- The outer, lit half of a 60 mm drive ball. It turns with the wheel, and lamps behind it should show as an even glow.
- Datum: ball centre, z outward along the axle.
- Wheel hub: six spokes at 60°, 5 mm wide, tops at z = 3.5. Rim inside radius 28.9. Six ledges midway between the spokes, 16° long, reach in to radius 28.35, undersides at z = 5.8.
- Tyre's outer lip: inner radius 28.4 from z = 8.2 to 10.
- Pole cap: button of radius 5.5 up to z = 29.1, shoulder of radius 7 at z = 25.1, to be kept from coming out.
- A hand may hold the dome while the motor stalls at 0.118 N m.
- Falls from 0.75 m, indoors. It is fitted by a press and need not come off.
- Quantity: 40,000 a year.

An even glow and falls call for a diffusing polycarbonate, moulded with a 1.7 mm wall.

The dome must turn with the hub, so its skirt has six notches, 1.4 mm deep, that sit on the spokes. They are 4.96 mm wide at the floor and flare outward, so they wedge without play. At stall they share 0.118 N m / 28.3 mm = 4.2 N.

A barb of radius 28.7 passes the ledges and catches 0.35 mm under them. Its back lies at z = 5.6, which leaves 0.2 mm to click in before the notches are fully seated. The barb is also the widest line of the skirt, so the mould parts there and nothing is undercut. It is left off over 24° for the gate. That gap is centred on a spoke, so it always falls between two ledges.

At the pole a recess of radius 7.2 has an opening of radius 5.6. Its underside at z = 25.3 traps the cap's shoulder.

The model, in FreeCAD:

```python
"""Drive dome."""

import math

import FreeCAD as App
import Part
from FreeCAD import Vector

BALL_R = 30
FIT = 0.05  # play a side between mouldings that locate each other
SLACK = 0.2  # room for the tolerances of a stack of mouldings
BEAD = 0.35  # how far a dome's snap catches
PINCH = 0.02  # interference of mouldings that must not knock; their steel is tuned at try-out
RIM_IN = 28.9
RECESS_R = 7.2
RECESS_FLOOR = 26.6
RECESS_BLEND = 0.6
CAP_R = 5.5
SPOKES = 6
SPOKE_W = 5
SPOKE_TOP = 3.5
DOME_CATCH_Z = 5.8
DOME_SKIRT_R = 28.3
SPOKE_ANGLES, DOME_NOTCH = range(0, 360, 360 // SPOKES), 1.4
DOME_CREST_Z, DOME_GATE_ARC = 4.8, 24

ORIGIN, AXIS_Z = Vector(0, 0, 0), Vector(0, 0, 1)


def rise(radius, r):
    """Height of a sphere at the distance r from its axis."""
    return math.sqrt(radius**2 - r**2)


def section(*points):
    """A closed section in the XZ plane. A point with a third value is reached by an arc of that radius, clockwise if positive."""
    edges = []
    for a, b in zip(points, points[1:] + points[:1]):
        p, q = Vector(a[0], 0, a[1]), Vector(b[0], 0, b[1])
        if len(b) == 3:
            chord = q - p
            sagitta = abs(b[2]) - rise(b[2], chord.Length / 2)
            left = Vector(-chord.z, 0, chord.x).normalize()
            middle = (p + q) * 0.5 + left * math.copysign(sagitta, b[2])
            edges.append(Part.Arc(p, middle, q).toShape())
        else:
            edges.append(Part.LineSegment(p, q).toShape())
    return Part.Face(Part.Wire(edges))


def rectangle(x, z, length, width):
    """A rectangular wire at the height z, centred on (x, 0)."""
    dx, dy = length / 2, width / 2
    return Part.makePolygon([Vector(x - dx, -dy, z), Vector(x + dx, -dy, z), Vector(x + dx, dy, z),
                             Vector(x - dx, dy, z), Vector(x - dx, -dy, z)])


wall, foot, barb = 1.7, SPOKE_TOP - DOME_NOTCH, DOME_SKIRT_R + BEAD + FIT
inner, shoulder, under = BALL_R - wall, rise(BALL_R, DOME_SKIRT_R - 0.08), RECESS_FLOOR - 1.3
start, root = (DOME_SKIRT_R - 0.2, SPOKE_TOP + 0.1), (DOME_SKIRT_R, DOME_CATCH_Z - SLACK)  # the barb has room to click under the hub's ledges before the notches seat

# the barb is left off round the gate, which lies between two of the hub's ledges however the dome is put on
gap = section(start, (RIM_IN, start[1]), (RIM_IN, root[1]), root, (DOME_SKIRT_R, DOME_CREST_Z)).revolve(ORIGIN, AXIS_Z, DOME_GATE_ARC)

dome = section((DOME_SKIRT_R - 0.3, foot), start, (barb, DOME_CREST_Z), (barb, root[1]), root,
               (DOME_SKIRT_R - 0.08, shoulder), (RECESS_R, rise(BALL_R, RECESS_R), -BALL_R), (RECESS_R - 0.3, RECESS_FLOOR + 0.6), (RECESS_R - 0.9, RECESS_FLOOR, 0.7),
               (CAP_R + 0.1, RECESS_FLOOR), (CAP_R + 0.1, under), (RECESS_R + 0.9, under), (RECESS_R + 1.2, rise(inner, RECESS_R + 1.2)),
               (rise(inner, shoulder - 0.6), shoulder - 0.6, inner), (DOME_SKIRT_R - 1.3, foot)).revolve(ORIGIN, AXIS_Z, 360)
rim = [e for e in dome.Edges if e.BoundBox.ZMin > rise(BALL_R, RECESS_R) - 0.1]
dome = dome.makeFillet(RECESS_BLEND, rim)
dome = dome.cut(gap.rotated(ORIGIN, AXIS_Z, -DOME_GATE_ARC / 2))

# notches that wedge on the hub's spokes, so that the dome turns with the wheel
notch_w, flare = SPOKE_W - 2 * PINCH, DOME_NOTCH * math.tan(math.radians(8))
notch = Part.makeLoft([rectangle(DOME_SKIRT_R - 1, foot, 4 + 2 * flare, notch_w + 2 * flare),
                       rectangle(DOME_SKIRT_R - 1, SPOKE_TOP, 4, notch_w)], True, True)
dome = dome.cut([notch.rotated(ORIGIN, AXIS_Z, angle) for angle in SPOKE_ANGLES])

result = dome
Part.show(result)
```
